Stacked 76 mm long, these sheets form the stator core of a six-pole servo motor; 456,000 are needed a year. About the shaft's axis, a rotor with end rings 49.4 mm across must pass through the bore, and a housing grips the stack at 97 mm outside diameter. Eighteen equal slots each take 44 wires of 1.25 mm, fed in one by one from the bore, with 0.25 mm of insulation round them. Each pole brings about 1.3 mWb, which alternates at 150 Hz at full speed.

At 150 Hz the core loss is moderate, so 0.5 mm M400-50A is thin enough, and 152 sheets make the 76 mm. The quantity pays for a progressive die, which blanks the ring last.

The bore is 50 mm and leaves 0.3 mm round the rotor's end rings. Slots run from radius 26.2 to 42.5 mm and widen outward, so the teeth between them keep a parallel width of 4.6 mm. The yoke behind is 6 mm; half a pole's flux gives 0.65 mWb / (6 × 76 mm²) = 1.4 T there. Each slot has about 121 mm² for 54 mm² of copper, 45 per cent.

The slot mouth is 2.4 mm, wide enough for one wire at a time but narrow enough to hold the insulation in. Three half-round notches outside line up the stack and take the weld beads. They lie behind teeth, farthest from the slots, but still leave only 5.0 mm between notch and slot corner. The flux density rises there to 0.65 mWb / (5 × 76 mm²) = 1.7 T, which is close to saturation, though only over a few millimetres beside each notch.

The model, in CadQuery:

```python
"""Lamination."""

import math
import cadquery as cq

STACK_D = 97
STACK_BORE = 50
LAMINATION_THICK = 0.5
SLOTS = 18
SLOT_PITCH = 360 / SLOTS
TOOTH_WIDE, SLOT_MOUTH, SLOT_TOP, SLOT_FLOOR, SLOT_CORNER = 4.6, 2.4, 26.2, 42.5, 0.6
WELD_NOTCHES, WELD_NOTCH_D = 3, 3


def polar(radius, angle):
    return radius * math.cos(math.radians(angle)), radius * math.sin(math.radians(angle))


def slope(angle):
    return math.tan(math.radians(angle))


NOTCH_ANGLES = [90 + 360 / WELD_NOTCHES * k for k in range(WELD_NOTCHES)]


def slot_half_width(radius):
    """Slots taper, so that the teeth between them have parallel sides."""
    return radius * slope(SLOT_PITCH / 2) - TOOTH_WIDE / 2 / math.cos(math.radians(SLOT_PITCH / 2))


def slot_corners(top, floor):
    """The part of the slot on +x that lies between two radii."""
    narrow, wide = slot_half_width(top), slot_half_width(floor)
    return [(top, -narrow), (floor, -wide), (floor, wide), (top, narrow)]


slot = (
    cq.Workplane("XY")
    .polyline(slot_corners(SLOT_TOP, SLOT_FLOOR))
    .close()
    .extrude(LAMINATION_THICK)
    .edges("|Z")
    .edges(">X")
    .fillet(SLOT_CORNER)
)
mouth = (
    cq.Workplane("XY")
    .center(SLOT_TOP, 0)
    .rect(2 * SLOT_MOUTH, SLOT_MOUTH)
    .extrude(LAMINATION_THICK)
)
slot = slot.union(mouth)
slots = cq.Workplane("XY").polarArray(0, 0, 360, SLOTS).eachpoint(slot.val())

# the strip is bought fully annealed and insulated on both sides
lamination = (
    cq.Workplane("XY")
    .circle(STACK_D / 2)
    .circle(STACK_BORE / 2)
    .extrude(LAMINATION_THICK)
    .cut(slots)
)

# these notches line the stack up, and the weld beads lie in them
notches = (
    cq.Workplane("XY")
    .pushPoints([polar(STACK_D / 2, angle) for angle in NOTCH_ANGLES])
    .circle(WELD_NOTCH_D / 2)
    .extrude(LAMINATION_THICK)
)
lamination = lamination.cut(notches)

result = lamination
```
